Behind a robot's elbow, eight motor leads meet the arm's cable. They need a housing that a dealer can take off with five screws. Seen from behind, measure from the roll axis, x right, y up, with depth from the flat cover plate it stands on.

The plate is 155 by 110 mm, from x = -103 to 52 and y = -40 to 70, with 24 mm corners. M4 screws pass through it at (-88, 58), (-90, -30), (-45, 64), (43, 45) and (43, -15).

Inside stand a plug holder, 25 by 46 mm and 28 high, at (-52.5, 0), and a cable clamp, 10 by 28 and 24 high, at (-21, 0). A heavy connector goes on the rear at (-18, 25). It needs a 65 by 35 mm opening and four M4 threads on 83 by 32 mm.

The conduit on that connector sways as the arm moves. Spatter and dust are constant. We make 300 robots a year.

The housing must keep out dust and bear a swaying conduit. A sand casting in A356 gives stiff walls and a sealing flange in one piece, with only a wooden pattern and core box to make.

The flange repeats the plate's outline and is machined flat to 4 mm. On it stands a box 136 by 94 mm and 40 deep. Inside there are 34 mm, so the 28 mm plug holder has 6 mm above it for loose cores. Walls are 4 mm at the flange, with 3 degrees of draft inside and out.

Two corners of the box have a 38 mm radius. With square corners, the screws at (-88, 58) and (-90, -30) would land on the wall or inside the box; with these they stay outside on the flange, where a driver reaches them straight on. The other two corners need only a 10 mm radius, as the screws there already stand outside the box's side.

The rear wall is 6 mm thick, machined flat for the connector's seal, and gives its four M4 screws one and a half diameters of thread.

CAD program (OpenSCAD, mm):

```openscad
// Junction box. The roll axis is at x = 0, y = 115, so each y here is the brief's plus 115; z = 0 lies on the cover plate.

$fn = 192;
eps = 0.5;

M4 = 4;
M4_CLEAR = 4.5;

SOCKET_CUT = [65, 35];
SOCKET_PITCH = [83, 32];
REAR_COVER = [-103, 75, 52, 185];
REAR_COVER_R = 24;
REAR_HOLES = [[-88, 173], [-90, 85], [-45, 179], [43, 160], [43, 100]];
BOX_PLAN = [-99, 79, 37, 173];
BOX_CORNERS = [38, 10];  // radii at the low x end and the high x end
BOX_DEPTH = 40;
BOX_WALL = 4;
BOX_FLOOR = 6;
BOX_FLANGE = 4;
BOX_DRAFT = 3;
BOX_STOCK = 2;
CORE_FILLET = 2.5;
REAR_SOCKET = [-18, 140];

function corners(size, centre) =
    [for (s = [[-1, -1], [1, -1], [1, 1], [-1, 1]])
        [centre.x + s.x * size.x / 2, centre.y + s.y * size.y / 2]];

// Corner arcs of a rounded box, each as [x, y, radius].
function corner_arcs(plan, radii) =
    [for (i = [0, 1], j = [0, 1])
        [plan[2 * i] + (1 - 2 * i) * radii[i],
         plan[2 * j + 1] + (1 - 2 * j) * radii[i],
         radii[i]]];

// A rounded box that narrows from start to end.
module drafted(plan, radii, start, end, angle) {
    hull()
        for (c = corner_arcs(plan, radii))
            translate([c.x, c.y, start])
                cylinder(h = end - start, r1 = c.z, r2 = c.z - (end - start) * tan(angle));
}

module bore(points, diameter, start, end) {
    for (p = points)
        translate([p.x, p.y, start])
            cylinder(h = end - start, d = diameter);
}

// The elbow's junction box as moulded, with stock on its flange and under the connector.
module junction_body() {
    drafted(BOX_PLAN, BOX_CORNERS, 0, BOX_DEPTH + BOX_STOCK, BOX_DRAFT);
    drafted(REAR_COVER, [REAR_COVER_R, REAR_COVER_R], -BOX_STOCK, BOX_FLANGE, BOX_DRAFT);
}

// Half section of one core corner: drafted side, filleted top edge.
module core_corner(radius) {
    start = -BOX_STOCK;
    top = BOX_DEPTH - BOX_FLOOR;
    arc_z = top - CORE_FILLET;
    arc_x = radius - (arc_z - start) * tan(BOX_DRAFT) - CORE_FILLET / cos(BOX_DRAFT);
    steps = 16;
    rotate_extrude()
        polygon(concat(
            [[0, start], [radius, start]],
            [for (i = [0:steps])
                let (a = BOX_DRAFT + (90 - BOX_DRAFT) * i / steps)
                [arc_x + CORE_FILLET * cos(a), arc_z + CORE_FILLET * sin(a)]],
            [[0, top]]
        ));
}

module junction_core() {
    hull()
        for (c = corner_arcs(BOX_PLAN, BOX_CORNERS))
            translate([c.x, c.y, 0])
                core_corner(c.z - BOX_WALL);
}

module socket_opening() {
    translate([REAR_SOCKET.x, REAR_SOCKET.y, BOX_DEPTH - BOX_FLOOR - 1])
        linear_extrude(BOX_FLOOR + 1 + eps)
            offset(r = 3)
                square([SOCKET_CUT.x - 6, SOCKET_CUT.y - 6], center = true);
}

difference() {
    junction_body();
    junction_core();

    // Machine the stock off the flange and the connector face
    translate([-300, -300, -5]) cube([600, 600, 5]);
    translate([-300, -300, BOX_DEPTH]) cube([600, 600, 5]);

    socket_opening();
    bore(REAR_HOLES, M4_CLEAR, -eps, BOX_FLANGE + eps);
    bore(corners(SOCKET_PITCH, REAR_SOCKET), M4, BOX_DEPTH - BOX_FLOOR - 2, BOX_DEPTH + eps);
}
```
